- Lower half of a gripper finger's inner bar. Thick objects press on it and fold the knuckle at its top.
- Datum: root pin axis (5 mm pin) and the finger's middle plane. The 4 mm knuckle pin is 50 mm up.
- It straddles the body's head: flanges to 14.5 mm each side of the middle, metal up to 22 mm from the root pin where this part swings. Guide bars run outside, from 18.2 mm.
- Root: dry bushes, 6 mm outside, 3 mm sleeve. The knuckle pin turns with this part; its 7 mm head (flats 6 mm, 1 mm thick) has its underside at 16.6 mm.
- The upper half's tongue, with flanges, is 25 mm wide. Its shoulders, 5.5 mm beyond the knuckle pin, must stop on this part 2.7° past straight.
- A spring leg presses 3.5 mm behind the pin line, 4.5 to 6.5 mm below the knuckle pin.
- Pull: 900 N at worst. 800 a year.

Between the body's flanges and the guide bars only 3.7 mm is free on each side. The two legs are therefore 3 mm thick, from 14.6 to 17.6 mm. Each is 9 mm wide, and a 6 mm bush seat leaves 3 × 3 = 9 mm² of metal. At 450 N a leg that is 50 MPa, modest for 7075.

The window between the legs ends 30 mm up, clear of the head. Above it a solid web joins them and takes the object's push. A fork 25.2 mm wide then receives the tongue between ears 5 mm thick, which key the knuckle pin's head flush.

On the back of each ear a nose, 3 mm from front to back, reaches up to the shoulder and sets the stop. The web is cut away to an open ledge for the spring's leg, so the spring drops in from the front.

Noses, knuckle pin hole and leg holes are milled in one holding, before window and fork are opened, while the block is still stiff.

CAD program (build123d, mm):

```python
"""Lower phalanx. It lies along X from the root pin at the origin, with its pins along Z, its middle plane at z = 0 and its gripping side toward +Y."""

import math
from build123d import *

def polar(start, length, angle):
    return start[0] + length * math.cos(math.radians(angle)), start[1] + length * math.sin(math.radians(angle))


def heading(start, end):
    return math.degrees(math.atan2(end[1] - start[1], end[0] - start[0]))


ROOT = (15, 162)
LEAN = 39.5  # of phalanx and guide bars from upright, with the pads 117 mm apart
LOWER_L, GUIDE_L = 50, 80
PAST_CENTRE = 1  # degrees: the knuckle stops 0.9 past dead centre, so that a push on the fingertip locks it
LOWER_ANGLE = 90 - LEAN + PAST_CENTRE
KNUCKLE = polar(ROOT, LOWER_L, LOWER_ANGLE)
TIP_JOINT = polar(ROOT, GUIDE_L, 90 - LEAN)
UPPER_ANGLE = heading(KNUCKLE, TIP_JOINT)
LEAD_IN = 0.3
LOOSE = 0.1
PIN_D, CRANK_PIN_D = 4, 5
PIN_FLOAT = 0.1
PIN_HEAD_D, PIN_HEAD_T = {PIN_D: 7, CRANK_PIN_D: 8}, 1
PIN_FLATS = {PIN_D: 6, CRANK_PIN_D: 7}  # they key the head in its link; the end screw's head is as wide
HEAD_SINK = PIN_HEAD_T + PIN_FLOAT
BUSH_OD = 6
BUSH_FLANGE_T = 0.5
SIDE_PLAY = 0.1
LAYER_GAP = BUSH_FLANGE_T + SIDE_PLAY
LINK_W = 9
LEG_T = 3
TONGUE_Y = 12
HEAD_Y = 14


def layer(inside, thickness):
    return inside + LAYER_GAP, inside + LAYER_GAP + thickness


LEG_Y = layer(HEAD_Y, LEG_T)
LEDGE_U = 4.5
SHOULDER_U = 5.5
NOTCH_U = 7
WEB = (30, LOWER_L - NOTCH_U)  # of the lower phalanx, from its root
FORK_R, FORK_FLARE = 1.7, 0.8
STOP_W = 3  # the noses that the knuckle stops on
SPRING_WIRE = 1
SPRING_R = 3
LEDGE_V = -SPRING_R - SPRING_WIRE / 2  # each leg of the spring lies on an open ledge


def corners(sketch, *points):
    return [sketch.vertices().sort_by_distance((*p, 0))[0] for p in points]


def turned(*profile):
    """A solid of revolution about Z from (radius, z) corners."""
    with BuildPart(mode=Mode.PRIVATE) as solid:
        with BuildSketch(Plane.XZ):
            Polygon(*profile, align=None)
        revolve(axis=Axis.Z)
    return solid.part


def reamed(d, low, high):
    """A through hole along Z with a lead-in at both mouths."""
    r = d / 2
    return turned((0, low), (r + LEAD_IN, low), (r, low + LEAD_IN), (r, high - LEAD_IN), (r + LEAD_IN, high), (0, high))


def head_seat_outline(d):
    """The recess that keys a pin's head, with its flats along X."""
    with BuildSketch(mode=Mode.PRIVATE) as outline:
        Circle(PIN_HEAD_D[d] / 2 + LOOSE)
        Rectangle(2 * PIN_HEAD_D[d], PIN_FLATS[d] + 2 * LOOSE, mode=Mode.INTERSECT)
        fillet([v for v in outline.vertices() if abs(v.Y) > 1], FORK_R)
    return outline.sketch


def pin_seat(d, low, high):
    """A reamed hole along Z, under a recess in which the pin's head or its end screw lies flush."""
    with BuildPart(mode=Mode.PRIVATE) as seat:
        with BuildSketch(Plane.XY.offset(high)):
            add(head_seat_outline(d))
        extrude(amount=-HEAD_SINK)
        add(reamed(d, low, high - HEAD_SINK))
    return seat.part


def both_faces(feature):
    """A feature along Z, and its twin on the other side of z = 0."""
    return [feature, feature.rotate(Axis.X, 180)]


def fork(root, tip, half, r=FORK_R):
    """The gap between two ears along X: round at its root, and flared where the ears end."""
    flare = math.copysign(FORK_FLARE, tip - root)
    side = [(root, half), (tip - flare, half), (tip + 2 * flare, half + 2 * FORK_FLARE)]
    with BuildSketch(mode=Mode.PRIVATE) as gap:
        Polygon(*[(x, -y) for x, y in side], *side[::-1], align=None)
        fillet(corners(gap, (root, half), (root, -half)), r)
    return gap.sketch


r, ear, kink = LINK_W / 2, TONGUE_Y + LAYER_GAP, math.radians(UPPER_ANGLE - LOWER_ANGLE)
with BuildPart() as link:
    with BuildSketch():
        SlotCenterPoint((LOWER_L / 2, 0), (LOWER_L, 0), LINK_W)
        low, high = (((SHOULDER_U - v * math.sin(kink)) / math.cos(kink), v) for v in (-r, STOP_W - r))
        blend = polar((0, 0), r, heading((0, 0), high) + math.degrees(math.acos(r / math.hypot(*high))))
        with Locations((LOWER_L, 0)):  # a nose on each ear butts on a shoulder of the upper phalanx
            Polygon((0, 0), (0, -r), low, high, blend, align=None)
    extrude(amount=LEG_Y[1], both=True)
    with BuildSketch(Plane.XZ):  # window over the head, and fork at the knuckle
        add(fork(WEB[0], -r, LEG_Y[0]))
        add(fork(LOWER_L - LEDGE_U, LOWER_L + r, ear))
    extrude(amount=LINK_W, both=True, mode=Mode.SUBTRACT)
    with BuildSketch(Plane.XZ.offset(-LEDGE_V)):  # the spring's ledge
        add(fork(WEB[1], LOWER_L + r, ear))
    extrude(amount=-LINK_W, mode=Mode.SUBTRACT)
    add(reamed(BUSH_OD, -LEG_Y[1], LEG_Y[1]), mode=Mode.SUBTRACT)
    with Locations((LOWER_L, 0)):
        add(both_faces(pin_seat(PIN_D, 0, LEG_Y[1])), mode=Mode.SUBTRACT)

result = link.part
```
